The front axle of a small bus is a steel tube. At each end, two fork plates hold the steering kingpin, and this part joins them to the tube.
- The tube is 70 mm across with a 6 mm wall. Its end is cut to match the kingpin, which leans 13°, and its length is adjusted to this part's thickness.
- The part's outer face is parallel to the kingpin, 52 mm from its axis.
- The forks are 20 mm thick and 70 mm wide at this face. They stand 70 mm apart, evenly above and below this part's middle. Because of the lean, the tube sits higher: its axis meets the inner face 16.6 mm above that middle.
- Over a bump, the road pushes the wheel up with 14.6 kN, 153 mm outboard of this face.
- Braking twists the joint with about 1.5 kN m about the tube.
- At full lock the steering arm strikes one upright edge; the arm is shaped to suit.
- Road spray and salt. Twenty a year.

Tube and forks don't line up. The forks' middles lie 45 mm above and below the cap's middle, the tube's wall 49 mm above it but only 16 mm below. The cap has to carry the forces across that lower step.

The bump makes 14.6 kN × 153 mm = 2.23 kN m, which the forks pass on as a pair of 24.8 kN forces, 90 mm apart. The upper one almost meets the tube's wall. The lower one works 28.8 mm beyond it and bends the cap with 714 N m. At 20 mm thick and 80 mm wide, the plate sees 134 MPa.

The braking twist pushes one fork forward and the other back with 16.7 kN each, at the kingpin, 52 mm out. That wrings the cap with 0.87 kN m, or 96 MPa of shear if the tube's help is left out. Braking over a bump, the two combine to 214 MPa, and S355 of this thickness yields at 345 MPa. A 15 mm plate would reach 364 MPa and yield, at 355 MPa.

The 5 mm more than that lie on the tube's side, and shorten the tube by as much at each end. There the cap's top edge stands 10 mm above the tube. At full bump it would dig about 2 mm into the side of the rubber bump stop that the tube runs against, even before the rubber bulges. The stop's designer is asked to set the stop 12 mm higher and to weld a steel pad, 12 mm high and 40 mm long, on the tube under it. The travel stays the same, and the rubber is squeezed above the edge.

The outline comes from the welds. The forks span 110 mm, so 126 mm of height leaves 8 mm beyond each. The width of 80 mm leaves 5 mm beside forks and tube. It is a plain laser-cut rectangle with 5 mm corner radii and a 16 mm hole in the middle. The hole vents the tube during welding, but left open it would let salt spray into bare steel. After painting, and before the kingpin goes in, cavity wax is sprayed into the tube through it, and a tapered rubber plug is pressed in flush.

The model, in OpenSCAD:

```openscad
// Beam cap, laid flat: the tube's side lies on z = 0, and y points up along the kingpin.

$fn = 96;

BEAM_CAP = [80, 126];
CAP_T = 20;
CORNER_R = 5;
VENT_D = 16;
eps = 0.01;

module centred(size, r) {
    offset(r = r)
        square([size[0] - 2 * r, size[1] - 2 * r], center = true);
}

difference() {
    linear_extrude(height = CAP_T)
        centred(BEAM_CAP, CORNER_R);

    // the hole vents the tube, and is plugged after waxing
    translate([0, 0, -eps])
        cylinder(h = CAP_T + 2 * eps, d = VENT_D);
}
```
